Design the middle section of a small servo's case. It joins two plastic covers and carries away the motor's heat. Datum: centre of the lower end face, z up, y along the case.

- Covers: 20 x 40.5 mm outside with 0.5 mm corner bevels, meeting this part at z = 0 and z = 21.8.
- Motor: 17 mm can, axis at y = +9.25, front face at z = 17, slid in from below and glued. It gives off about 3 W.
- Gear deck: a 17.5 x 38 mm plate, its corners cut away round the screws, let into the top, resting at z = 17. A moulding stub stands up to 0.4 mm proud of its +x side at y = 0.25.
- Bottom cover: corner spigots on 17.5 x 38 mm, 1.5 mm high, cut away likewise round the screws.
- Four 2 mm screws pass through at x = ±7.5, y = ±17.75.
- Keep free below the deck: x ±8.5, y -15.3 to -5, for a sensor.
- 100,000 a year, at low cost.

The heat calls for aluminium, and motor, screws and walls all run along z. One section therefore serves the whole height: a 6063-T6 extrusion, sawn to 21.8 mm.

The walls are 1.25 mm. A 17.3 mm cradle wraps the can with 0.15 mm a side for adhesive, and stands open 11 mm wide toward the end wall. Each screw runs in a 2.4 mm port with a 1.7 mm slit into the hollow, so the die needs no separate thin core for it.

An extrusion holds such a width to about ±0.2 mm. A cradle of 17.15 mm could therefore come out at 16.95 mm, and the 17 mm can wouldn't enter; 17.3 mm leaves 0.05 to 0.25 mm a side. Even at 0.25 mm, plain adhesive of 0.2 W/m K over some 640 mm² adds only about 6 K at 3 W.

Only the ends are machined. Both get a 17.6 x 38.1 mm rebate, 4.8 mm deep for the deck and 1.7 mm for the bottom cover, which leaves 0.05 mm a side and a 1.2 mm wall. A relief 0.45 mm deep clears the deck's stub and leaves 0.75 mm of wall there. The rebates' mouths are chamfered 0.3 mm to lead the plastic in. The part is then anodised.

The lower rebate is 0.2 mm deeper than the spigots are high. If it were only 1.5 mm deep, a spigot moulded 0.1 mm too long would hold the seam open by as much.

The part in CadQuery (millimetres):

```python
"""Middle case."""

import cadquery as cq

CASE_W = 20
CASE_L = 40.5
CASE_BEVEL = 0.5
WALL = 1.2
BOTTOM_H = 5.5
MIDDLE_H = 21.8
SEAM_Z = BOTTOM_H + MIDDLE_H
ROOM_W, ROOM_L = CASE_W - 2 * WALL, CASE_L - 2 * WALL
SCREW_X, SCREW_Y = 7.5, 17.75  # four case screws from below
SCREW_CLEAR_D = 2.4
BOTTOM_SPIGOT_H = 1.5
BOTTOM_REBATE_H = BOTTOM_SPIGOT_H + 0.2  # the seam closes before the spigots touch bottom
STAGE_1 = (0.3, 9, 51, 0.08)
STAGE_4 = (0.5, 10, 32, 0.02)
OUTPUT_Y = (CASE_W - CASE_L) / 2
CENTRE_Y = OUTPUT_Y + STAGE_4[0] * (STAGE_4[1] + STAGE_4[2]) / 2
MOTOR_Y = CENTRE_Y + STAGE_1[0] * (STAGE_1[1] + STAGE_1[2]) / 2
LEAD_IN = 0.3
PROFILE_WALL, PROFILE_R = 1.25, 0.5
CRADLE_D, CRADLE_WALL, CRADLE_MOUTH = 17.3, 1.25, 11  # extruded to 0.2 either way, the cradle still takes the 17 mm can
PORT_R, PORT_SLIT = 2.3, 1.7
REBATE_R = 1.5
GATE_RELIEF_L, GATE_RELIEF_SINK = 3, 0.45  # in the upper rebate's wall, for the stub of the deck's gate
DECK_H = 2.5
DECK_SINK = 2.3  # its face lies this far under the seam
DECK_Z = SEAM_Z - DECK_SINK
DECK_FOOT_Z = DECK_Z - DECK_H
TOP_REBATE_H = SEAM_Z - DECK_FOOT_Z
SCREW_PLACES = [(sx * SCREW_X, sy * SCREW_Y) for sy in (-1, 1) for sx in (-1, 1)]


def level(z):
    return cq.Workplane("XY", origin=(0, 0, z))


def port_blocks(radius):
    """The case's two corners away from the motor, as far in as a circle of this radius about each screw."""
    size = CASE_W / 2
    x, y = SCREW_X - radius + size / 2, SCREW_Y - radius + size / 2
    return (
        level(0)
        .pushPoints([(-x, -y), (x, -y)])
        .rect(size, size)
        .extrude(MIDDLE_H)
        .edges("|Z")
        .fillet(radius)
    )


def middle_profile():
    """The extrusion: a tube with a cradle for the motor and an open port for each screw."""
    room_end = CASE_L / 2 - PROFILE_WALL
    gear_room = (
        level(0)
        .center(0, (MOTOR_Y - room_end) / 2)
        .rect(CASE_W - 2 * PROFILE_WALL, MOTOR_Y + room_end)
        .extrude(MIDDLE_H)
        .cut(level(0).center(0, MOTOR_Y).circle(CRADLE_D / 2 + CRADLE_WALL).extrude(MIDDLE_H))
        .cut(port_blocks(PORT_R))
        .edges("|Z and (<X or >X)")
        .fillet(PROFILE_R)
    )
    return (
        level(0)
        .rect(CASE_W, CASE_L)
        .extrude(MIDDLE_H)
        .edges("|Z")
        .chamfer(CASE_BEVEL)
        .cut(gear_room)
        .pushPoints([(0, MOTOR_Y)])
        .circle(CRADLE_D / 2)
        .cutBlind(MIDDLE_H)
        .pushPoints([(0, (MOTOR_Y + room_end) / 2)])
        .rect(CRADLE_MOUTH, room_end - MOTOR_Y)
        .cutBlind(MIDDLE_H)
        .pushPoints(SCREW_PLACES)
        .circle(SCREW_CLEAR_D / 2)
        .cutBlind(MIDDLE_H)
        .pushPoints([(0, -SCREW_Y), (0, SCREW_Y)])
        .rect(2 * SCREW_X, PORT_SLIT)
        .cutBlind(MIDDLE_H)
    )


def rebate(z, height):
    return level(z).rect(ROOM_W, ROOM_L).extrude(height).edges("|Z").fillet(REBATE_R)


middle = (
    middle_profile()
    .cut(rebate(MIDDLE_H - TOP_REBATE_H, TOP_REBATE_H))  # rebate for the deck
    .cut(rebate(0, BOTTOM_REBATE_H))  # rebate for the bottom cover
)

# lead-in around the mouth of both rebates
inside_x, inside_y = (CASE_W - WALL) / 2, (CASE_L - WALL) / 2
middle = (
    middle.faces("<Z or >Z")
    .edges(cq.selectors.BoxSelector((-inside_x, -inside_y, -1), (inside_x, inside_y, MIDDLE_H + 1)))
    .chamfer(LEAD_IN)
)

# relief for the deck's gate
gate_relief = (
    level(MIDDLE_H - TOP_REBATE_H)
    .center(ROOM_W / 2 + GATE_RELIEF_SINK - REBATE_R, CENTRE_Y)
    .slot2D(GATE_RELIEF_L + 2 * REBATE_R, 2 * REBATE_R, 90)
    .extrude(TOP_REBATE_H)
)

result = middle.cut(gate_relief)
```
